- Stands a 1.9 m lifting mast on a vehicle's 8 mm steel deck. The mast must come off for repair.
- Datum: mast centreline, x rearward, y right; the mast's front face is at x −20.
- Mast: folded 3 mm steel, x −20 to 120, y ±100, open at the back.
- Cables rise through the deck at (86, −30), in a grommet with a 36 mm lip.
- A chain tensioner pulls upward on an M8 screw at (−30, 27).
- Two rubber stops with M4 studs catch the lift at (75, ±64.5).
- Room above the deck: x −105 to 127, y ±155. The deck itself ends at x 118.
- Load: 1,100 N m sideways, at which the vehicle itself would tip.
- 300 a year.

The mast has to be removable, so its foot is a plate that is welded under it and screwed to the deck. It is laser-cut from 10 mm S235, 182 by 284 mm, then drilled and tapped.

Six 11 mm holes for M10 screws lie outside the mast, where a key reaches them: two on each side, 24 mm out, and two in front. At 1,100 N m the outermost pair carry about 1.5 kN each. The plate beside the mast then sees 2 × 1,500 × 24 / (140 × 10² / 6) = 31 MPa.

The thickness also gives the tensioner's M8 screw 1.25 diameters of thread. The rubber stops screw into M4 threads. A 40 mm hole clears the grommet's lip by 2 mm all round. The two front corners are cut off at a slant. The rear edge is flush with the mast and stands 2 mm past the deck's.

The part in CadQuery (millimetres):

```python
"""Mast foot."""

import cadquery as cq

SIDES = (-1, 1)  # left, right
CLEAR = {3: 3.4, 4: 4.5, 5: 5.5, 6: 6.6, 8: 9, 10: 11, 12: 13}  # clearance holes; tapped holes are drawn at the thread's size
DECK_TOP = 272
MAST_ENTRY = (86, -30)
MAST_X1 = 120
MAST_Z = 282
FOOT_SCREWS = [(x, s * y) for s in SIDES for x, y in ((-44, 80), (0, 124), (98, 124))]
JACK_AT = (-30, 27)
BUFFER_X = 75
SLIDE_HALF = 67
SLIDE_T = 5

BUFFERS = [(BUFFER_X, s * (SLIDE_HALF - SLIDE_T / 2)) for s in SIDES]

result = (
    cq.Workplane("XY", origin=(0, 0, MAST_Z))
    .polyline([(-62, -104), (-20, -142), (MAST_X1, -142), (MAST_X1, 142), (-20, 142), (-62, 104)])
    .close()
    .extrude(DECK_TOP - MAST_Z)
    .edges("|Z")
    .fillet(10)
    .pushPoints(FOOT_SCREWS)
    .hole(CLEAR[10])
    .pushPoints([MAST_ENTRY])
    .hole(40)
    .pushPoints([JACK_AT])
    .hole(8)
    .pushPoints(BUFFERS)
    .hole(4)
)
```
